Half of a battery bay's floor; a second half, the same part turned over, lies across the keel. Sixteen a year.

Datum: s along the bay, y outward from the middle of the 3 mm keel. Bulkheads stand at s = −343 and 386.4. The pod's thin shell lies at y = 86 to 88. The keel has slots 20.2 long and 2.2 high at s = −315, −108, 110 and 320, which both halves share.

The pack weighs 3.55 kg, is 80 wide, and sits across the keel from s = −286 to 70. Two straps, 20 × 1 mm, go round pack and floor at s = −195 and −15. At 3 g each half carries 52 N. The floor should also steady keel and shell sideways. Keep it light.

The floor works mainly as a flat panel between keel, shell and bulkheads, so 1.5 mm plywood is enough. It is laser-cut, because the outer edge must follow the shell for the whole 729 mm to be glued to it.

Four 20 mm tabs drop into the keel's slots and set the position. Each reaches only 1.4 mm into the 3 mm keel, so the opposite half's tab fits in the same slot.

Two slots of 23 × 3 mm, centred at y = 40.5, let the straps down close beside the pack.

Eight windows take out weight. I leave 11 mm along the keel and the shell for glue and stiffness, and 12 mm bars between most windows. At the straps the bars are 34 mm wide, since the slots cut into them. Window corners have 14 mm radii, so no crack starts there.

The part in build123d (millimetres):

```python
"""Outer battery tray."""

import math
from itertools import pairwise
from build123d import *

SIDES = (-1, 1)                     # the floor's lower and upper face
BOND = 0.15                         # glue line between a frame and its skin
THIN_PLY = 1.5
KEEL = 3
POD_WALL = 0.45
THRUST_Z, NOSE_X, POD_END = 175, -1150, 1100
OUTER_POD = [(NOSE_X, 131, 219, 44, THRUST_Z), (-1060, 78, 256, 66, 170), (-950, 28, 277, 85, 161), (-870, 3, 282, 90, 151),
             (-730, -38, 270, 90, 110), (-560, -116, 215, 90, 58), (-400, -202, 132, 90, 9), (-230, -272, 86, 90, -42),
             (-60, -320, 61, 90, -84), (170, -342, 45, 90, -105), (450, -322, 30, 90, -105), (780, -268, 17, 88, -100), (POD_END, -228, 8, 84, -95)]
LOFT_STEP, ARCH_LEAN = 50, 0.05
BAY_CENTRE = (-560, 58)
BAY_TILT = -17
BAY = Pos(*BAY_CENTRE) * Rot(0, 0, BAY_TILT)
PACK, PACK_AT, STRAPS, STRAP = (356, 72, 80), -108, (-195, -15), (20, 1)
TRAY_ENDS, TRAY_TABS, TRAY_TAB, TRAY_RIM = (-343, 386.4), (-315, PACK_AT, 110, 320), 20, 11      # from former to former
TRAY_WINDOWS = [(-332, -276), (-264, -212), (-178, -111), (-99, -32), (2, 86), (98, 182), (194, 278), (290, 374)]


def spot(frame, *point):
    return (frame * Pos(*point)).position


def closed(*runs):
    """A face from runs of edges that follow each other, with straight lines from one to the next."""
    edges = []
    for run, following in zip(runs, [*runs[1:], runs[0]]):
        edges += run
        if (run[-1] @ 1 - following[0] @ 0).length > 1e-4:
            edges.append(Edge.make_line(run[-1] @ 1, following[0] @ 0))
    return Face(Wire(edges))


def smooth(rows, x):
    """The row at x, on curves that pass through the given rows and never overshoot them."""
    rates = [[(v - u) / (b[0] - a[0]) for u, v in zip(a, b)] for a, b in pairwise(rows)]
    slopes = [rates[0], *([2 * p * q / (p + q) if p * q > 0 else 0 for p, q in zip(a, b)] for a, b in pairwise(rates)), rates[-1]]
    k = min(max(sum(row[0] <= x for row in rows) - 1, 0), len(rows) - 2)
    step = rows[k + 1][0] - rows[k][0]
    t = (x - rows[k][0]) / step
    return [(1 + 2 * t) * (1 - t) ** 2 * a + t * (1 - t) ** 2 * step * p + t * t * (3 - 2 * t) * b + t * t * (t - 1) * step * q
            for a, b, p, q in zip(rows[k], rows[k + 1], slopes[k], slopes[k + 1])]


def steps(start, end, step=LOFT_STEP):
    count = round((end - start) / step)
    return [start + (end - start) * k / count for k in range(count + 1)]


def plate(outline, thickness):
    with BuildPart() as part:
        extrude(outline, thickness / 2, dir=(0, 0, 1), both=True)
    return part.part


CORNER = (Align.MIN, Align.MIN)


def pod_row(rows, x, depth=0):
    """Bottom, top, half width and widest line at x, so far under the outer surface."""
    here, ahead, behind = (smooth(rows, x + dx) for dx in (0, -1, 1))
    bottom, top, width = (here[k] + way * depth * math.hypot(1, (behind[k] - ahead[k]) / 2) for k, way in ((1, 1), (2, -1), (3, -1)))
    return bottom, top, width, here[4]


def half_width(rows, x, y, depth=0):
    """Of the section at x, at the height y."""
    bottom, top, width, middle = pod_row(rows, x, depth)
    rise = 1
    for _ in range(8):
        rise = math.sqrt(1 - ((y - middle) / ((top - middle if y > middle else middle - bottom) - ARCH_LEAN * width * rise)) ** 2)
    return width * rise


TRAY_MIDDLE = -(PACK[1] + THIN_PLY) / 2
rows = OUTER_POD

def width(s):
    return min(half_width(rows, *tuple(spot(BAY, s, TRAY_MIDDLE + way * THIN_PLY / 2))[:2], POD_WALL + BOND) for way in SIDES)

with BuildSketch() as outline:
    add(closed([Edge.make_line((TRAY_ENDS[1], KEEL / 2), (TRAY_ENDS[0], KEEL / 2))], [Edge.make_spline([Vector(s, width(s)) for s in steps(*TRAY_ENDS, LOFT_STEP / 2)])]))
    with Locations([(s, 0.1) for s in TRAY_TABS]):
        Rectangle(TRAY_TAB, KEEL, align=(Align.CENTER, Align.MIN))
    with Locations([(s, (PACK[2] + STRAP[1]) / 2) for s in STRAPS]):
        Rectangle(STRAP[0] + 3, 3 * STRAP[1], mode=Mode.SUBTRACT)
    for start, end in TRAY_WINDOWS:
        with Locations((start, KEEL / 2 + TRAY_RIM)):
            RectangleRounded(end - start, math.floor(min(width(start), width(end)) - KEEL / 2) - 2 * TRAY_RIM, 14, align=CORNER, mode=Mode.SUBTRACT)

result = plate(outline.sketch, THIN_PLY)
```
